- Purpose: hold the controller board, the switch panel and a battery lead behind the round base of a desktop robot, as one unit with the base.
- The datum is the base's vertical axis at bench level, with x to the rear.
- Base: 49.5 mm radius at the bench. Two tabs at x = 38.7, y = ±38.7 are 3 mm high and take M3 screws.
- A servo lead leaves the base on the centre line at bench level, through a notch 9 mm wide, and must come up to the board.
- Board: four M3 spacers at x = 87.6 and 138.4, y = ±34.3.
- Switch panel: M3 screws at x = 56 and 76, y = -24.
- Don't go beyond x = 155 or y = ±48.
- Students push plugs and switches by hand. Bare wire ends may touch the part.
- 2,000 a year, indoors.

Bare wire ends may touch this plate, so it should insulate. I use 3 mm black polycarbonate, which also takes knocks without cracking. Everything it carries can stand on one level, so a flat piece is enough and needs no mould. It is routed from sheet, because a laser chars polycarbonate this thick.

It lies on the two rear tabs, 3 mm above the bench. The screws for spacers and panel come up from below, and their 3 mm cap heads just reach the bench. They support the plate when someone pushes in a plug, so it doesn't hang from the tabs alone.

The front edge is cut 0.3 mm outside the base's largest radius. A rounded notch on the centre line, 9 mm wide, lets the servo lead turn up right where it leaves the base. All the holes are a close 3.2 mm for M3. The plate is 86 mm wide and ends at x = 142, just past the board's rear spacers.

CAD program (CadQuery, mm):

```python
"""Carrier. Its underside is on z = 0 here, which is 3 mm above the bench; x and y are as in the brief."""

import math
import cadquery as cq

M3_CLOSE = 3.2
DRUM_FOOT_R = 49.5
TAB_R = 54.8
NOTCH_W = 9
CARRIER_T, CARRIER_HALF, CARRIER_X0, CARRIER_X1 = 3, 43, 33, 142
PANEL_SCREWS = [(56, -24), (76, -24)]
BOARD_X = 113
BOARD_HOLES = (50.8, 68.6)
REAR_TABS = [(TAB_R * math.cos(math.radians(a)), TAB_R * math.sin(math.radians(a))) for a in (-45, 45)]
SPACERS = [(BOARD_X + i * BOARD_HOLES[0] / 2, j * BOARD_HOLES[1] / 2) for i in (-1, 1) for j in (-1, 1)]

drum = cq.Workplane("XY").circle(DRUM_FOOT_R + 0.3).extrude(CARRIER_T)
notch = cq.Workplane("XY").center(DRUM_FOOT_R, 0).slot2D(2 * NOTCH_W, NOTCH_W).extrude(CARRIER_T)
screws = (
    cq.Workplane("XY")
    .pushPoints(REAR_TABS + SPACERS + PANEL_SCREWS)
    .circle(M3_CLOSE / 2)
    .extrude(CARRIER_T)
)

carrier = (
    cq.Workplane("XY", origin=(CARRIER_X0, 0, 0))
    .box(CARRIER_X1 - CARRIER_X0, 2 * CARRIER_HALF, CARRIER_T, centered=(False, True, False))
    .edges("|Z and >X")
    .fillet(4)
    .cut(drum)
    .edges("|Z and <X")
    .fillet(2)
    .cut(notch)
    .cut(screws)
)

result = carrier
```
